- Carries the three ground wheels of one rubber track and joins them to the mower's body.
- Datum: x from the beam's middle, y outward from the track's middle, z above ground.
- Body wall: outer face at y −90, lower edge at z 146.
- End wheels: 160 diameter, axles at z 110, sliding between x 275 and 320 at each end.
- Middle wheel: 136 diameter, axle at x 0, z 98.
- Rims are 26 wide. Axles are 20 diameter. Hubs and spacers need 72 between cheeks, centred on y 0.
- A separate inner cheek joins the beam from below at y −40 to −36.
- Track: 140 wide; lugs on its lower run reach up to z 50.
- Downhill track carries about 1,000 N on a 35 degree slope.
- Mud and stones. 800 a year.

The load acts 90 mm outside the body, so the beam needs a wide top that reaches the wall and a deep side that holds the axles. One fold in 4 mm S235 gives both. The inner cheek can't come from the same sheet, because the top runs on past it to the body.

The outer cheek stands at y 36 to 40, which leaves the 72 mm for the wheels. It reaches down to z 78, 28 mm above the track's lugs, and its ends are round. Slots 20.6 mm wide let the end axles slide, and a round hole fixes the middle one.

All three wheels rise above the top plate, so it has 38 mm wide openings, 6 mm clear of each side of a rim. The end openings run out through the plate's ends.

The laser cuts slots and openings in the flat, in one set-up.

The part in OpenSCAD (millimetres):

```openscad
// Track beam. Top plate and outer cheek in one fold, about the track's middle; +y is outward.

$fn = 96;

BEAM_T = 4;
BODY_Y = 270;  // outer face of a side plate
TRACK_Y = 360;
BEAM_TOP = 150;
BEAM_BOTTOM = 78;
BEAM_INSIDE = 72;
BEAM_PLATE_HALF = 312;
BEAM_HALF = 350;
BEAM_END_R = 32;
IDLER_Z = 110;
ROLLER_Z = 98;
OUTER_SLOT = [250, 320];
WHEEL_SLOT = 38;
ROLLER_SLOT_LENGTH = 144;
IDLER_SLOT_FROM = 188;
CHEEK_OUT = BEAM_INSIDE / 2 + BEAM_T;  // from the track's middle to a cheek's outer face
AXLE_HOLE = 20.6;
eps = 0.01;

function arc(centre, r, from, to, steps = 24) =
    [for (i = [0:steps]) let (a = from + (to - from) * i / steps) centre + r * [cos(a), sin(a)]];

// A slot along x, by the distance between the centres of its ends.
module slot(between, width) {
    hull()
        for (a = [-1, 1])
            translate([a * between / 2, 0])
                circle(d = width);
}

// The section of the folded sheet: a short leg down the cheek, the bend and the top plate.
module folded() {
    r = BEAM_T;  // inside the bend
    bend = [CHEEK_OUT - BEAM_T - r, BEAM_TOP - BEAM_T - r];
    polygon(concat(
        [[CHEEK_OUT, BEAM_TOP - 3 * BEAM_T]],
        arc(bend, r + BEAM_T, 0, 90),
        [[BODY_Y - TRACK_Y, BEAM_TOP], [BODY_Y - TRACK_Y, BEAM_TOP - BEAM_T]],
        arc(bend, r, 90, 0),
        [[CHEEK_OUT - BEAM_T, BEAM_TOP - 3 * BEAM_T]]
    ));
}

// Side of a track beam about its middle: round ends, a slot for each end axle and a hole for the roller's.
module cheek_outline(slot_ends) {
    difference() {
        translate([0, BEAM_BOTTOM + BEAM_END_R])
            slot(2 * (BEAM_HALF - BEAM_END_R), 2 * BEAM_END_R);
        for (a = [-1, 1])
            translate([a * (slot_ends[0] + slot_ends[1]) / 2, IDLER_Z])
                slot(slot_ends[1] - slot_ends[0], AXLE_HOLE);
        translate([0, ROLLER_Z])
            circle(d = AXLE_HOLE);
    }
}

// Openings in the top plate for the roller and the end wheels.
module wheel_slots() {
    slot(ROLLER_SLOT_LENGTH - WHEEL_SLOT, WHEEL_SLOT);
    for (x = [-BEAM_PLATE_HALF, BEAM_PLATE_HALF])
        translate([x, 0])
            slot(2 * (BEAM_PLATE_HALF - IDLER_SLOT_FROM) - WHEEL_SLOT, WHEEL_SLOT);
}

module beam() {
    difference() {
        union() {
            rotate([90, 0, 90])
                linear_extrude(height = 2 * BEAM_PLATE_HALF, center = true)
                    folded();
            translate([0, CHEEK_OUT, 0])
                rotate([90, 0, 0])
                    linear_extrude(height = BEAM_T)
                        cheek_outline(OUTER_SLOT);
        }
        translate([0, 0, BEAM_TOP - BEAM_T - eps])
            linear_extrude(height = BEAM_T + 2 * eps)
                wheel_slots();
    }
}

beam();
```
